Design the stationary middle of a flask cap: it seals the arm's rim and passes liquid and air. The rim is 39 mm inside and 42.3 mm outside. A ring turns on the part and presses it down with 116 N; from the ring's ceiling as datum, there is a well 42.5 mm across and 2 mm deep below, a tongue 30.6 mm inside rising 0.8 mm, and a 33 mm opening above that. On the axis, a TPE line of 3.2 mm bore begins 36 mm above the datum and will be joined by a moulded sleeve, while a soft elbow of the same bore will be moulded on from 7 mm below the datum. A TPE vent hose, 6.35 mm outside, stands 11.2 mm off the axis. Any tube may be tugged with 15 N. No glue may be used. Yearly need: 30,000.

Seal, soft joints and glue-free bonding all point to TPE, injected round the vent hose so that the two fuse. Over the 6.5 mm height of flange and boss the bond is about 130 mm², so 15 N gives 0.12 MPa.

The flange is 42 mm across and 2 mm thick, filling the well's depth. Its 0.6 mm bead sits at 40.4 mm diameter, inside the rim's width, and carries 116 / (π × 40.4) = 0.9 N/mm.

A 30.2 mm groove, 0.9 mm wide, lets the ring's tongue turn. The 32.6 mm disc above it compresses by 6% to snap through and then overlaps the tongue by 1 mm.

The spout is 30 mm long and tapers from 6.6 to 6 mm for draft. It ends 1.5 mm short of the line, and bends when the line is tugged. Below, a cone from 12 to 8 mm steadies a 5 mm long stub for the elbow. A blind pocket opposite the vent thins the boss.

The part in FreeCAD (millimetres):

```python
"""Insert. Its z = 0 is the flange's underside, 2 mm below the ring's ceiling; only CEILING_Z, SEAL_Z and SLEEVE_Z count from the ring's mouth, 22.5 mm below that ceiling."""

import FreeCAD as App
import Part
from FreeCAD import Vector

RING_OPENING = 33
CEILING_Z = 22.5
TONGUE_D, TONGUE_T, RING_PLAY = 30.6, 0.8, 0.2  # the tongue snaps into the insert's groove and turns in it
FLANGE_D, FLANGE_T = 42, 2
SEAL_Z = CEILING_Z - FLANGE_T
BEAD_D, BEAD_H, BEAD_ROOT, BEAD_CREST = 40.4, 0.6, 1.1, 0.3  # on the arm's rim, which is 39 inside and 42.3 outside
GROOVE_Z = FLANGE_T + TONGUE_T + RING_PLAY / 2
DISC_D = RING_OPENING - 2 * RING_PLAY
DISC_Z = 3.8
BOSS_Z = 6.5
VENT_OFFSET = 11.2
BOSS_ROWS = [(DISC_Z - 0.5, 32.2, 20), (DISC_Z + 0.7, 31.8, 13.5), (BOSS_Z, 31.4, 9.5)]  # height, length, width
SPOUT_D, SPOUT_TIP_D, SPOUT_BLEND = 6.6, 6, 0.4
ROOT_D, ROOT_END_D, ROOT_L, STUB_D, STUB_L = 12, 8, 5, 5.2, 5  # a cone steadies the stub that carries the elbow
BLANK_D, BLANK_DEPTH = 5, 3.5  # the unused third port is cored out from below
TUBE_D = 6.35
TUBE_BORE = 3.2
SLEEVE_Z = 48.5
SLEEVE_BUTT, SPLICE_GAP = 10, 1.5  # the line starts inside the sleeve, whose melt fuses its end to the spout's
SPOUT_L = SLEEVE_Z + SLEEVE_BUTT - SPLICE_GAP - SEAL_Z - BOSS_Z


def slot(z, length, width):
    """The outline of an oblong along x, centred on the z axis."""
    r = width / 2
    s = length / 2 - r
    return Part.Wire([
        Part.LineSegment(Vector(-s, -r, z), Vector(s, -r, z)).toShape(),
        Part.Arc(Vector(s, -r, z), Vector(s + r, 0, z), Vector(s, r, z)).toShape(),
        Part.LineSegment(Vector(s, r, z), Vector(-s, r, z)).toShape(),
        Part.Arc(Vector(-s, r, z), Vector(-s - r, 0, z), Vector(-s, -r, z)).toShape(),
    ])


def spout():
    """The room that the insert's soft spout takes, from the top of the boss."""
    return Part.makeCone(SPOUT_D / 2, SPOUT_TIP_D / 2, SPOUT_L, Vector(0, 0, BOSS_Z))


bead_r, groove_r = BEAD_D / 2, TONGUE_D / 2 - RING_PLAY

# Oblong boss and its spout
solid = Part.makeLoft([slot(*row) for row in BOSS_ROWS], True, False, False, 8)
top_edges = [e for e in solid.Edges if abs(e.CenterOfMass.z - BOSS_Z) < 0.001]
solid = solid.makeFillet(1, top_edges)
solid = solid.fuse(spout()).removeSplitter()
spout_foot = [e for e in solid.Edges
              if isinstance(e.Curve, Part.Circle) and e.CenterOfMass.distanceToPoint(Vector(0, 0, BOSS_Z)) < 0.01]
solid = solid.makeFillet(SPOUT_BLEND, spout_foot)

# Stub and its root, flange with the sealing bead, groove for the ring, disc
points = [(0, -ROOT_L - STUB_L), (STUB_D / 2 - 0.1, -ROOT_L - STUB_L), (STUB_D / 2, -ROOT_L), (ROOT_END_D / 2, -ROOT_L), (ROOT_D / 2, 0),
          (bead_r - BEAD_ROOT / 2, 0), (bead_r - BEAD_CREST / 2, -BEAD_H), (bead_r + BEAD_CREST / 2, -BEAD_H), (bead_r + BEAD_ROOT / 2, 0),
          (FLANGE_D / 2, 0), (FLANGE_D / 2, FLANGE_T), (groove_r, FLANGE_T), (groove_r, GROOVE_Z), (DISC_D / 2, GROOVE_Z),
          (DISC_D / 2, DISC_Z - 0.4), (DISC_D / 2 - 0.8, DISC_Z), (0, DISC_Z)]
profile = Part.Face(Part.makePolygon([Vector(x, 0, z) for x, z in points + points[:1]]))
body = profile.revolve(Vector(0, 0, 0), Vector(0, 0, 1), 360)
solid = solid.fuse(body).removeSplitter()

# Liquid port, vent port and a blank
bottom = -ROOT_L - STUB_L - 1
through = BOSS_Z + SPOUT_L + 1 - bottom
liquid_port = Part.makeCylinder(TUBE_BORE / 2, through, Vector(0, 0, bottom))
vent_port = Part.makeCylinder(TUBE_D / 2, through, Vector(VENT_OFFSET, 0, bottom))
blank = Part.makeCone(BLANK_D / 2, BLANK_D / 2 - 0.3, BLANK_DEPTH, Vector(-VENT_OFFSET, 0, 0))

result = solid.cut(liquid_port).cut(vent_port).cut(blank)
Part.show(result)
```
